- Houses a drone's landing camera and rangefinder outside its end wall, both looking straight down.
- Datum: axis of the frame tube behind the wall, at the middle of a bracket that sits on the tube; x outboard, z up.
- End wall: outer face at x = 15, from z = -52 to 8. An 8 mm lead hole lies at y = -13, z = -22. Two M4 button heads stand 2.2 mm out from the face at y = ±14, z = 0.
- Bracket: 44 mm wide, front face at x = 15 from z = 9 up, top at z = 17.5, with two M3 threads in the top at x = -15.5, y = ±16.5.
- Each sensor is 18 x 18 x 12 mm, with a 12 mm lens barrel 6 mm long; together they weigh 24 g.
- A cargo gate below has its top edge at z = -54.
- A cover's rim ends behind the bracket at x = -19, from z = 17 to 18.5.
- Propeller blades begin 76 mm out from the wall.
- Rain; 100 a year.

The end wall already shuts one side, so the pod is a box open toward it. The sensors go in there and are glued to the floor, and their leads pass straight into the wall's hole.

Two sensors side by side need 36 mm; the inside is 40 mm wide and 22 mm deep. With 2 mm walls the pod is 44 mm wide, like the bracket, and stands 24 mm out. The floor is at z = -39, above the gate, with two 12.5 mm holes for the lens barrels.

The threads lie behind the wall, on top of the bracket. Two fingers, 11 mm wide and 4 mm thick, reach back over it to the screws, so the wall needs no fixing holes. A 0.3 mm relief clears the bracket's front face.

Left dry, the joint would let rain in: the relief is open at both sides and, over the bracket's rounded front edge, between the fingers, and the 1 mm slot between the wall's top and the bracket is open at both ends. On fitting, the gap along the bracket is therefore filled with neutral-cure silicone sealant, which doesn't attack the metal, between the fingers and down both sides, and so are both ends of the slot. The sealant must be cut and renewed whenever the pod comes off.

Without a drain, any water that still got in would stand round the sensors. The floor has a notch for it, 8 mm wide and 3 mm deep, in the middle of its edge at the wall; it ends 1 mm short of the sensors.

The load is only 24 g, so PA12 suffices. At 100 a year a mould would not pay; the pod is printed in powder with its open side up.

CAD program (build123d, mm):

```python
"""Camera pod. Hooks over the bracket on the tube; the origin is the brief's datum, and the open side faces the end wall."""

from build123d import *

CLEAR = {3: 3.4, 4: 4.5, 5: 5.5}  # ISO 273 medium
END_T = 2.5
TUBE_W = 25
TUBE_AT = 328
UPPER_Z = 337
TUBE_OUT = TUBE_AT + TUBE_W / 2
SLEEVE_W = 30
SLEEVE_H = 35
PAD_W = 44
PAD_T = 6
SKIRT_TOP = 345
SKIRT_X = TUBE_OUT + END_T
POD_DEPTH, POD_Z, POD_WALL, POD_FINGER, POD_SCREW_Y = 24, 298, 2, (11, 4), 16.5
POD_DRAIN = (8, 3)  # width and depth of the notch in the floor's edge at the wall
SENSOR = (18, 18, 12)
SENSOR_Y = 10
SENSOR_LENS = 12
SIDES = (-1, 1)
ON_FLOOR = (Align.CENTER, Align.CENTER, Align.MIN)
CUT = Mode.SUBTRACT
Z = Vector(0, 0, 1)


def block(xs, ys, zs, mode=Mode.ADD):
    """A box between two values on each axis."""
    with Locations(tuple(sum(span) / 2 for span in (xs, ys, zs))):
        Box(*(abs(b - a) for a, b in (xs, ys, zs)), mode=mode)


def about(width, middle=0):
    return middle - width / 2, middle + width / 2


def peg(d, start, along, length, mode=Mode.ADD):
    with Locations(Plane(start, z_dir=along)):
        Cylinder(d / 2, length, align=ON_FLOOR, mode=mode)


def drilled(d, start, along, depth):
    peg(d, start, along, depth, CUT)


POD_BACK, POD_FLOOR = SKIRT_X - TUBE_AT, POD_Z - UPPER_Z
SENSOR_X = POD_BACK + POD_DEPTH - POD_WALL - SENSOR[0] / 2

front, top, tail = POD_BACK + POD_DEPTH, SLEEVE_H / 2 + POD_FINGER[1], -TUBE_W / 2 - PAD_T
with BuildPart() as pod:
    block((POD_BACK, front), about(PAD_W), (POD_FLOOR, top))
    fillet(pod.edges().filter_by(Axis.Y).group_by(Axis.X)[-1].sort_by(Axis.Z)[-1], 8)
    block((POD_BACK, front - POD_WALL), about(PAD_W - 2 * POD_WALL), (POD_FLOOR + POD_WALL, SLEEVE_H / 2 - 2), CUT)
    block((POD_BACK, SLEEVE_W / 2 + 0.3), about(PAD_W), (SKIRT_TOP - UPPER_Z, SLEEVE_H / 2), CUT)  # filled with sealant on fitting
    block((POD_BACK, POD_BACK + POD_DRAIN[1]), about(POD_DRAIN[0]), (POD_FLOOR, POD_FLOOR + POD_WALL), CUT)
    for side in SIDES:
        block((tail, POD_BACK), about(POD_FINGER[0], side * POD_SCREW_Y), (SLEEVE_H / 2, top))
        drilled(CLEAR[3], (tail + PAD_T / 2, side * POD_SCREW_Y, top), -Z, POD_FINGER[1])
        drilled(SENSOR_LENS + 0.5, (SENSOR_X, side * SENSOR_Y, POD_FLOOR), Z, POD_WALL)

result = pod.part
```
